Steel rollers guide a telescopic mast, each in a fork whose 50 × 50 mm foot is held to an upright wall by four M6 screws on a 34 mm square. A nominal gap of 1 mm between foot and wall is there to be packed, so that the roller's play can be set to 0.1 mm after the mast has been welded. This is the packing. Fitters must be able to change it with the mast in place and the screws only slackened, coming from above. Each wall carries two forks, one above the other; over the lower one the seat of a guide roller leaves only 22 mm of wall free on the mast's fixed column, and 15 mm on its moving stages. It passes on up to 9 kN of roller force and lives in wet, fume-laden air; 240 a year.

Since the screws stay in, closed holes are out. Two parallel slots, 6.6 mm wide and 34 mm apart, open through the lower edge. Each slides down over an upper and a lower screw, and the shim comes to rest with the slots' round ends on the upper pair.

That works at the upper forks only. To pass the upper screws the shim needs 45 mm of free wall above the foot, and the lower forks have 22 or 15 mm. There the same shim must go in turned, which its square of screws allows: on the column from below, slots up, with the mast run out; on the stages from the side. Hold it in place until the screws are tight.

So half the shims miss the entry from above, and no outline cures that: one short enough for the lower forks, 27 mm on the column and 20 mm on the stages, would end above the lower screws. The lead engineer has to choose: accept the turned shim there, which I advise, or have the lower guide rollers set 23 mm higher on the column and 30 mm higher on the stages, which shortens the mast's guiding by as much.

The outline copies the foot, 50 × 50 mm with 2 mm corners, so nothing sticks out. That leaves no edge to grip either: to take the shim out, push on its slotted edge with a 0.8 mm strip in the gap until the opposite edge stands clear of the foot. About 1900 mm² remains in contact, and 9 kN on that is under 5 MPa.

I laser-cut it from 1 mm stainless 316 shim stock. Rust would swell a plain steel shim and take up the 0.1 mm of play, and rolled stock already has an even thickness. Other gauges can be cut to the same outline where the weld has moved.

The part in FreeCAD (millimetres):

```python
"""Pad shim. It drops over the slackened screws from above (+Y is up); at the lower forks it goes in turned, from below or from the side."""

import FreeCAD as App
import Part
from FreeCAD import Vector

CLEAR = {3: 3.4, 4: 4.5, 5: 5.5, 6: 6.6, 8: 9, 10: 11, 12: 13.5}  # ISO 273 clearance holes
PAD = 50
PAD_PITCH = 34
SHIM_T = 1

shim = Part.makeBox(PAD, PAD, SHIM_T, Vector(-PAD / 2, -PAD / 2, 0))
corners = [e for e in shim.Edges if abs(e.CenterOfMass.z - SHIM_T / 2) < 1e-6]
shim = shim.makeFillet(2, corners)

r = CLEAR[6] / 2
top = PAD_PITCH / 2
bottom = top - PAD
for x in (-PAD_PITCH / 2, PAD_PITCH / 2):
    p1 = Vector(x - r, bottom, 0)
    p2 = Vector(x + r, bottom, 0)
    p3 = Vector(x + r, top, 0)
    p4 = Vector(x - r, top, 0)
    slot = Part.Wire([
        Part.LineSegment(p1, p2).toShape(),
        Part.LineSegment(p2, p3).toShape(),
        Part.Arc(p3, Vector(x, top + r, 0), p4).toShape(),
        Part.LineSegment(p4, p1).toShape(),
    ])
    shim = shim.cut(Part.Face(slot).extrude(Vector(0, 0, SHIM_T)))

result = shim.removeSplitter()
Part.show(result)
```
